A gear charges a breaker's springs by pushing the main shaft round through a pawl. When the springs are released, the shaft must run ahead of the gear unhindered. This part, fixed on the shaft, is what the pawl pushes.

- Shaft: hexagon 20.9 mm across flats, turned to 24 mm over its corners, 10.6 mm long, ending at a shoulder. One corner points along the crank's throw.
- A fixed bearing housing lies 0.2 mm beyond the hexagon's other end and is the shaft's end stop.
- Pawl: 6 mm thick, next to the shoulder's end. Its pivot circles the shaft at 36 mm radius, 55° behind the line of contact, and its eye has 8 mm radius. The toe of its flat nose reaches in to 18 mm radius and is rounded 1.2 mm.
- Contact lies 150.4° ahead of the crank's throw.
- Torque 61 N m, once per cycle, for 10,000 cycles.
- Indoors, greased; 1,500 a year.

One push per turn needs one notch, so the part is a 44 mm disc with a single step milled into its rim. It is made of 16MnCr5 and hardened, because the pawl bears on a small area, then nickel-plated.

The step's face is radial, from 18 to 22 mm. The pawl's thrust at 20.6 mm then points straight at its pivot, so the load does not push the pawl out. The force is 61 N m / 20.6 mm = 3 kN. On 6 x 2.7 mm of flat contact that is about 185 MPa.

Behind the face the floor is a flat that runs out to the rim. When the shaft runs ahead, this slope lifts the pawl onto the round part. A 2.2 mm radius relieves the inside corner and keeps the pawl's toe free.

The disc covers the hexagon's full 10.6 mm, so its face also meets the housing as the shaft's end stop. Its 21 mm hexagon has 0.6 mm corner radii against cracks in hardening.

The model, in FreeCAD:

```python
"""Drive wheel.

The shaft's axis is x, counted from the housing's end of the hexagon.
The crank's throw points along DEAD_CENTRE, and the shaft turns from +z toward +y.
"""

import math
import FreeCAD as App
import Part
from FreeCAD import Vector


def polar(centre, radius, angle):
    return (centre[0] + radius * math.cos(math.radians(angle)), centre[1] + radius * math.sin(math.radians(angle)))


def heading(start, end):
    return math.degrees(math.atan2(end[1] - start[1], end[0] - start[0]))


def width(span):
    return span[1] - span[0]


AXIS = (0, 0)
END_PLAY = 0.2
INNER = 47.5
HOUSING_FLANGE = (36, 2)
HOUSING_X = INNER - HOUSING_FLANGE[1]
MAIN = (60, 134)
GEAR_X = (-34.5, -22.5)
ROD = (67, 381)
DEAD_CENTRE = heading(MAIN, ROD)
DRIVE_HEX = 21
DRIVE_HEX_R = 0.6
WHEEL_X, WHEEL_R, NOTCH_R = (-HOUSING_X + END_PLAY, GEAR_X[0] - END_PLAY), 22, 18
NOTCH_RELIEF = 2.2
DRIVE_PAWL_ANGLE = -7
DRIVE_NOSE = DRIVE_PAWL_ANGLE - 55  # the middle of the notch's face stands square to the pawl


def hexagon(flats, span, angle=DEAD_CENTRE, corner=0):
    radius = flats / 2 / math.cos(math.radians(30))
    points = [Vector(span[0], *polar(AXIS, radius, angle + 60 * i)) for i in range(6)]
    section = Part.Face(Part.makePolygon(points + points[:1]))
    prism = section.extrude(Vector(width(span), 0, 0))
    if corner:
        prism = prism.makeFillet(corner, [e for e in prism.Edges if e.BoundBox.XLength > width(span) / 2])
    return prism


wheel = Part.makeCylinder(WHEEL_R, width(WHEEL_X), Vector(0, 0, 0), Vector(1, 0, 0))

# the notch, with a round relief in its corner
sides = Part.makePolygon([
    Vector(0, 0, 0),
    Vector(0, WHEEL_R, 0),
    Vector(0, WHEEL_R, WHEEL_R),
    Vector(0, 0, WHEEL_R),
    Vector(0, 0, 2 * NOTCH_RELIEF),
])
relief = Part.Arc(
    Vector(0, 0, 2 * NOTCH_RELIEF),
    Vector(0, -NOTCH_RELIEF, NOTCH_RELIEF),
    Vector(0, 0, 0),
).toShape()
notch = Part.Face(Part.Wire(sides.Edges + [relief])).extrude(Vector(width(WHEEL_X), 0, 0))
notch.Placement = App.Placement(
    Vector(0, *polar(AXIS, NOTCH_R, DRIVE_NOSE)),
    App.Rotation(Vector(1, 0, 0), DRIVE_NOSE),
)

wheel = wheel.cut(notch)
wheel = wheel.cut(hexagon(DRIVE_HEX, (0, width(WHEEL_X)), corner=DRIVE_HEX_R))

result = wheel.removeSplitter()
Part.show(result)
```
